Design the piece that holds one arm of a spraying drone in its body. The arm is an aluminium tube, 38 mm round with four flats 35 mm across, extruded to ±0.25 mm. It lies midway between two frame plates whose inner faces are 48 mm apart.

Measured from the aircraft's centre, each plate has 4.5 mm holes at 92 and 147 mm, 24 mm to either side of the arm. The upper plate has one more at 101 mm, above the arm's axis; an M4 stop screw passes there into a hole in the tube's top and needs a thread on its way.

A rotor at 700 mm lifts with up to 110 N. The tube must not rattle, and must slide out for repair without the plates coming off. Stay between 80 and 155 mm from the centre. Quantity: 18,000 a year.

The rotor's lift is 553 mm beyond the outer row of holes, and the rows are 55 mm apart. So the inner support bears 110 × 553 / 55 = 1.1 kN and the outer one 1.2 kN. I put a 9 mm thick collar at each row and join them along one side by a 3.5 mm web, so both supports come as one piece.

At 18,000 a year it is die-cast in A380, with a slide for each collar. Cast bores need draft, which would let the tube rock, so both seats are broached in one pass, 0.15 mm clear all round.

That play and the tube's scatter are taken up by a 4 mm slit in each collar, opposite the web. A long M4 screw crosses it, free in the upper jaw and threaded in the lower. Loosen it in both collars, take out the stop screw, and the arm slides out. On the web's side the holes are blind and tapped from both faces. A tapered lug on the inner collar gives the stop screw about 6 mm of thread.

The model, in CadQuery:

```python
"""Root clamp. The origin lies on the arm's axis, 119.5 mm from the aircraft's centre; x points outward and z up."""

import math
import cadquery as cq

BOTH = (-1, 1)
PITCH = {3: 0.5, 4: 0.7, 5: 0.8, 6: 1}
CLEAR = {3: 3.4, 4: 4.5, 5: 5.5}
LEAD_IN = 0.6


def slope(length, angle):
    return length * math.tan(math.radians(angle))


CLAMP_W, CLAMP_H, CLAMP_T, CLAMP_WEB, CLAMP_SLIT, CLAMP_SCREW_Y, CLAMP_DRAFT = 60, 48, 9, 3.5, 4, 24, 1.1
CLAMP_R, ARM_PLAY = (92, 147), 0.15  # play a side round the inner arm, which is extruded to 0.25 either way
COLLAR_X = (CLAMP_R[1] - CLAMP_R[0]) / 2
LIMIT_R, LIMIT_LUG_L, LIMIT_LUG_W, LIMIT_LUG_FLANK, LIMIT_LUG_DRAW = 101, 10, 20, 30, 1  # the limit screw sits in a lug beside the inner collar's jaw
PLATE_Z = CLAMP_H / 2
INNER_D = 38
INNER_FLATS = 35


def mirrored(half):
    """A closed outline from its half at +y."""
    return [*half, *[(x, -y) for x, y in reversed(half)]]


def outline(points, z, radius, inset):
    """An anticlockwise polygon at height z, set in by inset, with its corners rounded."""
    corners = [cq.Vector(*p) for p in points]
    inward = [cq.Vector(0, 0, 1).cross(b - a).normalized() for a, b in zip(corners, [*corners[1:], corners[0]])]
    corners = [c + (inward[k - 1] + inward[k]) * (inset / (1 + inward[k - 1].dot(inward[k]))) for k, c in enumerate(corners)]
    closed = [(c.x, c.y) for c in [*corners, corners[0]]]
    return cq.Sketch().polygon(closed).vertices().fillet(radius).moved(cq.Location((0, 0, z)))


def arm_section(grow=0, x=0):
    """The inner arm's outside, round with four flats, grown all round, at x along the normal of its workplane."""
    flats = INNER_FLATS + 2 * grow
    return cq.Sketch().circle(INNER_D / 2 + grow).rect(flats, flats, mode="i").moved(cq.Location((0, 0, x)))


# Two slit collars, each drawn onto the arm by a long screw. The web between them leads the arm's bending into both plates.
inner, outer, side = COLLAR_X - CLAMP_T / 2, COLLAR_X + CLAMP_T / 2, CLAMP_W / 2
half = [(outer, -side), (outer, side), (inner, side), (inner, CLAMP_WEB - side)]
web, *collar = [(-x, y) for x, y in reversed(half)]


def lugged(z, grow):
    reach, root = LIMIT_LUG_L + grow, LIMIT_LUG_W / 2 + grow
    lug = mirrored([(-inner, -root), (reach - inner, slope(reach, LIMIT_LUG_FLANK) - root)])
    return outline([*half, web, *lug, *collar], z, 2, slope(z, CLAMP_DRAFT))


upper = cq.Workplane("XY").placeSketch(lugged(0, LIMIT_LUG_DRAW), lugged(PLATE_Z, 0)).loft(ruled=True)
plain = [*half, web, *collar]
lower = (
    cq.Workplane("XY")
    .placeSketch(outline(plain, 0, 2, 0), outline(plain, -PLATE_Z, 2, slope(PLATE_Z, CLAMP_DRAFT)))
    .loft(ruled=True)
)

# The slits open outward from the middle
end = outer + CLAMP_T
waist = CLAMP_SLIT / 2 - slope(inner, 1.5)
mouth = CLAMP_SLIT / 2 + slope(end - inner, 1.5)
slits = (
    cq.Workplane("XZ")
    .polyline([(-end, -mouth), (0, -waist), (end, -mouth), (end, mouth), (0, waist), (-end, mouth)])
    .close()
    .extrude(-(side + 1))
)

# The bore and its lead-ins
lead_in = (
    cq.Workplane("YZ")
    .placeSketch(*[arm_section(grow, x) for grow, x in ((-0.2, outer - 1.3), (LEAD_IN, outer), (2, outer + CLAMP_W))])
    .loft(ruled=True)
)
arm = cq.Workplane("YZ").placeSketch(arm_section(ARM_PLAY)).extrude(CLAMP_W, both=True)

clamp = upper.union(lower).cut(slits).cut(lead_in).cut(lead_in.mirror("YZ")).cut(arm)

# Limit screw and clamp screws
_JAW = PLATE_Z - CLAMP_SLIT / 2
top = cq.Workplane("XY", origin=(0, 0, PLATE_Z))
bottom = cq.Workplane(cq.Plane(origin=(0, 0, -PLATE_Z), xDir=(1, 0, 0), normal=(0, 0, -1)))
clamp = (
    clamp.copyWorkplane(top)
    .pushPoints([(LIMIT_R - CLAMP_R[0] - COLLAR_X, 0)])
    .hole(4, PLATE_Z - INNER_FLATS / 2)
    .copyWorkplane(top)
    .pushPoints([(i * COLLAR_X, CLAMP_SCREW_Y) for i in BOTH])
    .hole(CLEAR[4], _JAW)
    .copyWorkplane(bottom)
    .pushPoints([(i * COLLAR_X, -CLAMP_SCREW_Y) for i in BOTH])
    .hole(4, _JAW)
)

# A blind thread's drill runs three pitches deeper and ends in its point.
core, deep = 4 - PITCH[4], 11 + 3 * PITCH[4]
blind_tap = (
    cq.Workplane("XZ")
    .polyline([(0, 0.5), (2, 0.5), (2, -11), (core / 2, -11), (core / 2, -deep), (0, -deep - 0.3 * core)])
    .close()
    .revolve(360, (0, 0), (0, 1))
)
for i in BOTH:
    tap = blind_tap.translate((i * COLLAR_X, -CLAMP_SCREW_Y, PLATE_Z))
    clamp = clamp.cut(tap).cut(tap.mirror("XY"))

result = clamp
```
